Inside a welded hull of aluminium 5052, a gear case must stand exactly on the axis of a shaft that passes through both hull walls. The floor is 4 mm sheet and is not flat after welding. Needed: the seat under one of the case's two side plates.

Requirements, from the shaft's axis:

1. Top face 108 mm below the axis; the floor's top is nominally at 114 mm.
2. The side plate's foot is 20 mm wide and runs from 78 mm on one side to 124 mm on the other.
3. Two M8 screws come up through the floor, 55 mm to the first side and 50 mm to the second.
4. An 8 x 16 mm dowel directly below the axis sets the case's place, and stays in the seat when the case is lifted out.
5. The case reacts 2,100 N m at peak, shared by two such seats and a bolted nose.
6. 120 a year.

What matters here is a true face and a true dowel hole in a hull that has already moved in welding. So the seat is a separate pad, welded on and machined afterwards.

It is laser-cut from 5052, the floor's own alloy, with 2 mm of stock on top. In the hull it is faced 108 mm below the axis, from the zero of the shaft's bores, then drilled and reamed. That leaves it nominally 6 mm thick, more or less as the floor lies.

It measures 137 x 30 mm. The length leaves 16 mm beyond each screw's centre. The width leaves 5 mm on each side of the foot, so the weld stays off the seat.

The screw holes are 9 mm, which lets the dowel alone decide the position. Its hole is 7.98 mm, so the dowel is pressed in and stays. Standing on the floor, it reaches 10 mm up into the side plate.

CAD program (CadQuery, mm):

```python
"""Case bed, as machined. The origin is the dowel's centre on the floor's top, 114 mm below the shaft's axis; Z points up, and -X to the brief's first side."""

import cadquery as cq

BED = 6
BED_WIDE = 30
BED_LAND = 16
CHEEK_FEET = (-55, 50)
CASE_DOWEL = (8, 16)
CLEAR = {3: 3.4, 4: 4.5, 5: 5.5, 6: 6.6, 8: 9, 10: 11, 12: 13}

BED_ENDS, BED_HOLES, BED_DOWEL_HOLE = (CHEEK_FEET[0] - BED_LAND, CHEEK_FEET[1] + BED_LAND), [(u, 0) for u in CHEEK_FEET], CASE_DOWEL[0] - 0.02

bed = (
    cq.Workplane("XY")
    .center(sum(BED_ENDS) / 2, 0)
    .rect(BED_ENDS[1] - BED_ENDS[0], BED_WIDE)
    .extrude(BED)
    .edges("|Z")
    .fillet(4)
)
bed = bed.cut(cq.Workplane("XY").pushPoints(BED_HOLES).circle(CLEAR[8] / 2).extrude(BED))
bed = bed.cut(cq.Workplane("XY").circle(BED_DOWEL_HOLE / 2).extrude(BED))

result = bed
```
